A belt pulley on a small motor needs support at its free end. Design the piece that holds the outer bearing. Datum: the motor's axis and the top of the plate on which this piece stands; y points the way the belt leaves.

The bearing is 6 × 10 × 3 mm and sits from 9.8 to 12.8 above the plate. Under it turns the pulley, with a flange 20 mm across; the belt's back is 18.8 across and its upper edge at 9.3. The pulley's toothed part ends at 9.5. Two M3x20 screws at x ±5.5, y −15.4 come from above and reach into the housing 3 mm below the plate's top. They need 7 mm of thread there. The plate moves 0.7 mm either way along y past these screws, and this piece moves with it. The plate is 20 wide and starts at y −19.2.

A cover lies 13.2 above the plate. A lamp 5 mm across hangs from it down to 11 above the plate, centred at x 0, y −22.4 when the plate is at mid-travel; it doesn't move with the plate. The belt pulls the bearing with up to 100 N. Clean, dry gas. 120 a year.

The belt leaves forward, so the piece can only stand behind the pulley and reach over it. It is a foot 8.8 mm long with a 3 mm arm on top, milled from 6061 bar in two set-ups.

The foot begins 10.4 from the axis, 0.4 clear of the pulley's flange. The arm's underside is at 9.8, half a millimetre above the belt and 0.3 above the pulley's toothed part. Its top is at 12.8, 0.4 below the cover, so the bearing fills its whole thickness. The seat is bored to 9.99 for a light press fit, with a lead-in.

Screw heads on top would hit the cover. I sink them 3 mm, level with the arm's underside, and the M3x20 screws then use all 7 mm of the housing's wall. Slots of 3.4 by 4.8 let the piece move with the plate.

The lamp is only 0.7 behind the foot, so at the rear end of the travel a rib of full length between the two screw heads would touch it, with nothing left for tolerances. I cut the rear end of that rib back 0.5 mm, down to the level of the heads' seats, so 0.5 stays free there. The foot below keeps its full length, as the lamp ends 1.2 above it.

The pull acts 11.3 above the plate, and at the worse end of the travel the screws hold 4.3 mm behind the foot's front edge: 100 × 11.3 / 4.3 = 263 N, shared by two.

CAD program (build123d, mm):

```python
"""Pulley bracket. Stands on the tilt motor's plate, and reaches over the belt to the pulley's journal."""

import functools
import math
from build123d import *

CLEAR = {2: 2.4, 2.5: 2.9, 3: 3.4, 4: 4.5, 5: 5.5, 6: 6.6}  # ISO 273 clearance holes
SUPPORT_BEARING = (6, 10, 3)  # MR106, at the free end of the motor's pulley
ROLL_PLATE_T = 3
TILT_Z = 109
BELT_PITCH = 3
BELT_TEETH = 67
PULLEY_TEETH = (18, 32)
PULLEY_R = [n * BELT_PITCH / (2 * math.pi) for n in PULLEY_TEETH]
BELT_RUNS = BELT_PITCH * BELT_TEETH - math.pi * sum(PULLEY_R)
BELT_CENTRES = (BELT_RUNS + math.sqrt(BELT_RUNS ** 2 - 8 * (PULLEY_R[1] - PULLEY_R[0]) ** 2)) / 4
TILT_MOTOR_Z = TILT_Z - BELT_CENTRES
TILT_MOTOR_X = 29
SUPPORT_X = 41.8
SLIDE_W = 20
SLIDE_Z = (27.2, 56)
SLIDE_TRAVEL = 0.7
SLIDE_SCREWS = ((5.5, 31), (-5.5, 31))


def outline(*corners):
    """A flat face through corners (x, y) or (x, y, radius)."""
    with BuildSketch() as flat:
        with BuildLine():
            Polyline(*[c[:2] for c in corners], close=True)
        make_face()
        for x, y, radius in (c for c in corners if len(c) > 2):
            fillet(flat.vertices().sort_by_distance((x, y, 0))[0], radius)
    face = flat.sketch.face()
    return face if face.normal_at().Z > 0 else -face


def both_sides(*corners):
    """The corners of the +x half, followed by their mirror images."""
    return [*corners, *((-c[0], *c[1:]) for c in reversed(corners))]


def span(x, y, z, mode=Mode.ADD):
    """A block between limits."""
    with Locations((sum(x) / 2, sum(y) / 2, sum(z) / 2)):
        Box(abs(x[1] - x[0]), abs(y[1] - y[0]), abs(z[1] - z[0]), mode=mode)


def rod(d, z0, z1, mode=Mode.ADD):
    with Locations((0, 0, (z0 + z1) / 2)):
        Cylinder(d / 2, abs(z1 - z0), mode=mode)


def hole(d, depth):
    rod(d, -depth, 0, Mode.SUBTRACT)


@functools.cache
def rounded(width, height, radius):
    with BuildSketch() as flat:
        RectangleRounded(width, height, radius)
    return flat.sketch.face()


@functools.cache
def slot(length, width):
    with BuildSketch() as flat:
        SlotOverall(length, width)
    return flat.sketch.face()


def cut(face, place, depth):
    """A pocket of that outline, from the place along its -z."""
    extrude(place * face, amount=-depth, mode=Mode.SUBTRACT)


def support_seat():
    hole(SUPPORT_BEARING[1] - 0.01, SUPPORT_BEARING[2])
    Cone(SUPPORT_BEARING[1] / 2 - 0.1, SUPPORT_BEARING[1] / 2 + 0.3, 0.4, align=(Align.CENTER, Align.CENTER, Align.MAX), mode=Mode.SUBTRACT)


def slide_slots(z, width, depth):
    """For the two screws that lock the tilt motor. The origin lies on the motor's axis, and y runs forward."""
    for x, along in SLIDE_SCREWS:
        cut(slot(width + 2 * SLIDE_TRAVEL, width), Location((x, along - TILT_MOTOR_Z, z), (0, 0, 90)), depth)


rear, under = SLIDE_Z[0] - TILT_MOTOR_Z, SUPPORT_X - TILT_MOTOR_X - ROLL_PLATE_T
top = under + SUPPORT_BEARING[2]
with BuildPart() as bracket:
    extrude(outline(*both_sides((SLIDE_W / 2, rear, 3), (SLIDE_W / 2, 8, 7))), amount=top)
    span((-SLIDE_W, SLIDE_W), (-10.4, 10), (0, under), Mode.SUBTRACT)
    slide_slots(top, CLEAR[3], top)
    for x, along in SLIDE_SCREWS:
        cut(rounded(6.2, 20, 2.2), Pos(x, along - TILT_MOTOR_Z - 6.3, top), SUPPORT_BEARING[2])
    span((-3, 3), (rear - 1, rear + 0.5), (under, top), Mode.SUBTRACT)  # keeps the rib between the screw heads off the cover's lamp
    with Locations((0, 0, top)):
        support_seat()

result = bracket.part
```
